- Holds a cellular router on a robot's deck and shields it from above. 2,000 a year.
- Datum: on the deck, below the middle of the router's four top threads.
- Router: 71 mm wide, 57 mm long (its front end 26.5 mm ahead of the datum), 20 mm high, 90 g, 3 W. It has four M3 threads in its top, 19 mm either side and 22 mm fore and aft, and none below.
- The deck has M3 threads 46 mm either side, 25 mm fore and aft.
- The router's front end must stay visible; two antenna plugs and a lead leave at the rear.
- Customers work around it and may lean a hand on it. Indoors.

The router can only be held by its top, so the cover is also its bracket: four screws hang it from the roof, and four feet hold the roof to the deck. A hat section does this with four bends in one strip. I use 1 mm DC01, which folds well; a hand's weight goes down the side walls, and the router lies right under the roof.

The hat is 76 mm wide and 62 long, with 1.5 mm of air beside the router, and 21 mm high, so the router just fills it. The feet reach 12.5 mm out. Between them the flange is cut away, which leaves four lugs 12 mm wide.

Both ends are open, the rear for the plugs. At the front a 6 mm lip is bent down; it stiffens the roof's free edge and leaves the router in view below. The roof also has two slots of 19 × 5 mm and a small opening with a tongue. The part is tumbled and powder-coated.

CAD program (CadQuery, mm):

```python
"""Radio cover, in the robot's coordinates: the brief's datum lies at (85, 41, 232), the front is toward -y and z points up."""

import cadquery as cq


def grid(xs, ys):
    return [(x, y) for y in ys for x in xs]


DECK_TOP = 232
RADIO_X, RADIO_Y, RADIO_W, RADIO_L, RADIO_TOP, RADIO_T, RADIO_FOOT = 85, 41, 76, 62, 253, 1, 13
RADIO_LIP = 6
RADIO_FEET = grid((RADIO_X - 46, RADIO_X + 46), (RADIO_Y - 25, RADIO_Y + 25))
RADIO_SCREWS = grid((RADIO_X - 19, RADIO_X + 19), (RADIO_Y - 22, RADIO_Y + 22))


def outline(points):
    """A polygon; a third number rounds that corner."""
    corners = [p[:2] for p in points]
    sketch = cq.Sketch().polygon(corners + corners[:1])
    for x, y, r in (p for p in points if len(p) > 2):
        sketch = sketch.vertices(cq.selectors.NearestToPointSelector((x, y, 0))).fillet(r).reset()
    return sketch


def folded(path, t):
    """The section of sheet t thick along its middle line, bent with an inside radius of t."""
    points = [cq.Vector(*p) for p in path]
    ways = [(b - a).normalized() for a, b in zip(points, points[1:])]
    faces = {1: [], -1: []}
    for point, a, b in zip(points, [ways[0], *ways], [*ways, ways[-1]]):
        mitre, turn = cq.Vector(-a.y - b.y, a.x + b.x) * (t / 2 / (1 + a.dot(b))), a.cross(b).z
        for side, face in faces.items():
            p = point + mitre * side
            face.append((p.x, p.y, t if turn * side > 0 else 2 * t) if abs(turn) > 1e-6 else (p.x, p.y))
    return outline(faces[-1] + faces[1][::-1])


def holes(z, points, d, depth):
    """Holes from the level z, upward."""
    return cq.Workplane("XY", origin=(0, 0, z)).pushPoints(points).circle(d / 2).extrude(depth)


left, right, front = RADIO_X - RADIO_W / 2 + RADIO_T / 2, RADIO_X + RADIO_W / 2 - RADIO_T / 2, RADIO_Y - RADIO_L / 2
foot, top = DECK_TOP + RADIO_T / 2, RADIO_TOP - RADIO_T / 2

cover = (
    cq.Workplane("XZ", origin=(0, front, 0))
    .placeSketch(folded([(left - RADIO_FOOT, foot), (left, foot), (left, top), (right, top), (right, foot), (right + RADIO_FOOT, foot)], RADIO_T))
    .extrude(-RADIO_L)
)

# four feet are left
cover = cover.cut(cq.Workplane("XY", origin=(RADIO_X, RADIO_Y, DECK_TOP)).box(2 * RADIO_W, RADIO_L - 24, 6))

lip = (
    cq.Workplane("YZ", origin=(left + 2.5, 0, 0))
    .placeSketch(folded([(front + 2, top), (front - 1.5, top), (front - 1.5, RADIO_TOP - RADIO_LIP)], RADIO_T))
    .extrude(RADIO_W - 6)
)
cover = cover.union(lip)

sheet = cq.Workplane("XY", origin=(RADIO_X, RADIO_Y, RADIO_TOP - RADIO_T))
window = (
    sheet.rect(24, 13).extrude(RADIO_T).edges("|Z").fillet(2)
    .cut(sheet.rect(14, 4).extrude(RADIO_T).edges("|Z").fillet(1))
    .cut(sheet.center(0, -5).rect(6, 7).extrude(RADIO_T))
)
slots = (
    cq.Workplane("XY", origin=(RADIO_X, RADIO_Y, RADIO_TOP - RADIO_T))
    .rarray(58, 1, 2, 1)
    .slot2D(19, 5, 90)
    .extrude(RADIO_T)
)

result = (
    cover.cut(window)
    .cut(slots)
    .cut(holes(RADIO_TOP - RADIO_T, RADIO_SCREWS, 3.4, RADIO_T))
    .cut(holes(DECK_TOP, RADIO_FEET, 3.4, RADIO_T))
)
```
